The roof of a robot's cabin carries the touchscreen and comes off for service. Nobody can reach under its front edge with a tool, so the two front posts must let go when the roof is pushed 18 mm forward.
- The post hangs from the roof, whose inside is 57 mm above the top plate. An M4 screw comes down through the roof, with 10.5 mm of thread to spare.
- The top plate is 3 mm thick and has a keyhole for each post: an 11.5 mm round entry and a slot 6.6 mm wide.
- There are 11 mm free under the plate.
- Someone may pull the screen upward with 100 N.
- 4,000 a year.

The keyhole asks for a button: a head that passes the entry, and a neck that slides in the slot. The head is 10 mm across and 2.5 thick, so it drops through 11.5 and can't pull back through 6.6. The neck is 6 mm, with 0.3 mm play a side, and 3.3 long, so the 3 mm plate slides in without sticking.

Above the neck the full 14 mm bar forms a shoulder that stands on the plate and holds the roof 57 mm up. At the top, 13 mm of M4 thread takes the screw. A 100 N pull gives only 3.5 MPa in the neck, so aluminium is ample and light.

Head and body could share one diameter, and the post would be a length of 10 mm bar with a single groove. But at the 11.5 mm entry a 10 mm body drops in after the head, so no shoulder stops the roof there, and whoever puts it back must hold the groove level with the plate by hand, within 0.3 mm. The body is therefore 14 mm, which lands on the entry's rim with 1.25 mm a side and sets the groove level with the plate. The price is thicker bar and one more cut, which turns the head down to 10 mm.

CAD program (CadQuery, mm):

```python
"""Roof post. Tapped at the top; its lower end is a button for the keyhole."""

import cadquery as cq

WALL = 3.0
DOOR_Z = 558
ROOF_TOP_Z = 884
PLATE_T = 3.0
FLOOR_Z = 292
FLOOR_FACE = FLOOR_Z + PLATE_T
TOP_Z = 2 * DOOR_Z - FLOOR_FACE
TOP_FACE = TOP_Z + PLATE_T
HOOK_NECK = 6
HOOK_GROOVE = PLATE_T + 0.3
HOOK_HEAD = 2.5
HOOK_HEAD_D = 10
ROOF_POST_D = 14  # wider than the keyhole's entry of 11.5, so that the shoulder lands on its rim

TAP_DRILL = {3: 2.5, 4: 3.3, 5: 4.2, 6: 5.0}
THREAD_L, THREAD_RUNOUT, EDGE = 13, 4, 0.5


def tapped_end(d, m):
    r, core, deep = d / 2, TAP_DRILL[m] / 2, THREAD_L + THREAD_RUNOUT
    return [(0, deep + 0.6 * core), (core, deep), (core, THREAD_L), (m / 2, THREAD_L), (m / 2, 0), (r - EDGE, 0), (r, EDGE)]


d, length, m = ROOF_POST_D, ROOF_TOP_Z - WALL - TOP_FACE, 4
r, head, neck, end = d / 2, HOOK_HEAD_D / 2, HOOK_NECK / 2, -HOOK_GROOVE - HOOK_HEAD
button = [(0, end), (head - EDGE, end), (head, end + EDGE), (head, -HOOK_GROOVE), (neck, -HOOK_GROOVE), (neck, 0), (r, 0)]

result = (
    cq.Workplane("XZ")
    .polyline(button + [(u, length - z) for u, z in tapped_end(d, m)[::-1]])
    .close()
    .revolve(360, (0, 0, 0), (0, 1, 0))
)
```
